Eight of these quieten the exhaust of an air-driven vacuum gripper, so the yearly need is 800. Together they pass up to 1,680 L/min. The back pressure should stay at a few kPa, because it robs the ejector of suction.

Each sits in a plastic block. From the inner side it drops into a seat 13 mm across. A retaining ring holds it there, its face 3 mm above the seat's floor. Beyond the floor a 12 mm hole runs 4 mm further to the open air. Outside the block there is 55 mm of free length under a cover, with neighbouring holes 16 mm away. The exhaust arrives from the inner side. It can carry fine flour dust, so elements are changed by hand now and then. 0 to 40 °C.

Each element must pass 210 L/min, or 3.5 L/s. A flat plug in the 12 mm hole has 1.1 cm² and would see 31 m/s, far too fast for a porous material. The free length outside solves it. I make the element a closed thimble, 48 mm long, of which 41 mm stands in the open. Air leaves through about 13 cm² of wall at under 3 m/s. I expect about 3 kPa, to be confirmed on the bench together with the noise.

The material is open-pored PVA sponge. It is hard while dry, so it can be turned from rod and then drilled, in a collet that backs the wall. The last cut needs a flat-bottomed drill: the usual 118° point is 2.7 mm high at this bore and would break through the 2 mm end.

The bore is 9 mm, which leaves a wall of 1.5, and the closed end is 2 mm thick. A rim 13 mm across and 3 mm thick fills the space between seat and retaining ring, so the element cannot blow out. The far end is chamfered to find its hole.

CAD program (CadQuery, mm):

```python
"""Silencer element. A thimble of open-pored PVA sponge: the exhaust enters its open end and leaves through its wall."""

import cadquery as cq

LEAD_IN = 0.3
SILENCER_D, SILENCER_BORE, SILENCER_L, SILENCER_END = 12, 9, 48, 2
SILENCER_RIM_D = 13
SILENCER_RIM_T = 3

result = (
    cq.Workplane("XY")
    .circle(SILENCER_D / 2)
    .extrude(SILENCER_L)
    .faces(">Z")
    .edges()
    .chamfer(2 * LEAD_IN)
    .union(cq.Workplane("XY").circle(SILENCER_RIM_D / 2).extrude(SILENCER_RIM_T))
    .cut(cq.Workplane("XY").circle(SILENCER_BORE / 2).extrude(SILENCER_L - SILENCER_END))
)
```
